One screw opens and shuts both fingers of a gripper, by way of this travelling part. Datum: the screw's axis is Y; X points to the fingers' rods.

- Screw: Tr8x1.5, stainless, greased.
- Frame: a channel 38.2 mm wide in X guides the part and stops it turning. The channel's floor is at Z = 10.5, and its end corners have 4.3 mm radii.
- Rods: one each side, 8 mm thick with 9 mm round ends, hung on 4 mm pins along Z at X = ±14.
- Rubber bellows, 8.6 mm inside and 14.4 mm outside, press on both end faces, each with a flat rim 0.8 mm wide at its outer edge. Their fixed seats are 49 mm apart, each is 6 mm long when shut, and the stroke is 24 mm. Air must be able to pass from one to the other.
- Load: 975 N along the screw, 720 N in each rod.
- The channel gets wet with juice and wash water.
- 2,000 a year.

It slides on a stainless screw under load and stands in the wet, so I make it of phosphor bronze, milled from bar and tapped.

The length comes from the bellows: 49 − 24 − 2 x 6 = 13 mm is free, and I use 12. That gives eight turns of thread. Their flanks have about π x 7.25 x 0.75 x 8 = 137 mm², so 975 N presses them with 7 MPa.

The body is 38 mm wide, with 0.1 mm of play a side in its channel, and 20 mm thick. Each end is a fork with an 8.4 mm slot, so the pins are held on both sides of the rod. The cheeks are 5.8 mm thick, and a rod presses its pin on them with 720 / (4 x 11.6) = 16 MPa. The pins are pressed in.

Corners of 4.5 mm clear the channel's. A 1.5 mm hole beside the thread, at Z = 5.6, lies inside both bellows' rims and lets them breathe into each other.

The part in CadQuery (millimetres):

```python
"""Drive nut."""

import cadquery as cq

PIN_PRESS = 0.015
ROD_T = 8
PIN = 4
NUT_PIN_X, NUT_W, NUT_H, NUT_T, NUT_FORK_X, NUT_CORNER = 14, 38, 12, 20, 8, 4.5
LEAD_SCREW = 8
BREATHER, BREATHER_Z = 1.5, 5.6  # through the nut, from one bellows to the other

fork_slots = (
    cq.Workplane("XY")
    .rarray(2 * NUT_FORK_X + 12, 1, 2, 1)
    .box(12, NUT_H + 2, ROD_T + 0.4)
)
pin_holes = (
    cq.Workplane("XY")
    .rarray(2 * NUT_PIN_X, 1, 2, 1)
    .circle(PIN / 2 - PIN_PRESS)
    .extrude(NUT_T, both=True)
)
lead_screw_hole = cq.Workplane("XZ").circle(LEAD_SCREW / 2).extrude(NUT_H, both=True)
breather_hole = (
    cq.Workplane("XZ")
    .center(0, BREATHER_Z)
    .circle(BREATHER / 2)
    .extrude(NUT_H, both=True)
)

nut = (
    cq.Workplane("XY")
    .box(NUT_W, NUT_H, NUT_T)
    .edges("|Z")
    .fillet(NUT_CORNER)
    .cut(fork_slots)
    .cut(pin_holes)
    .cut(lead_screw_hole)
    .cut(breather_hole)
)

result = nut
```
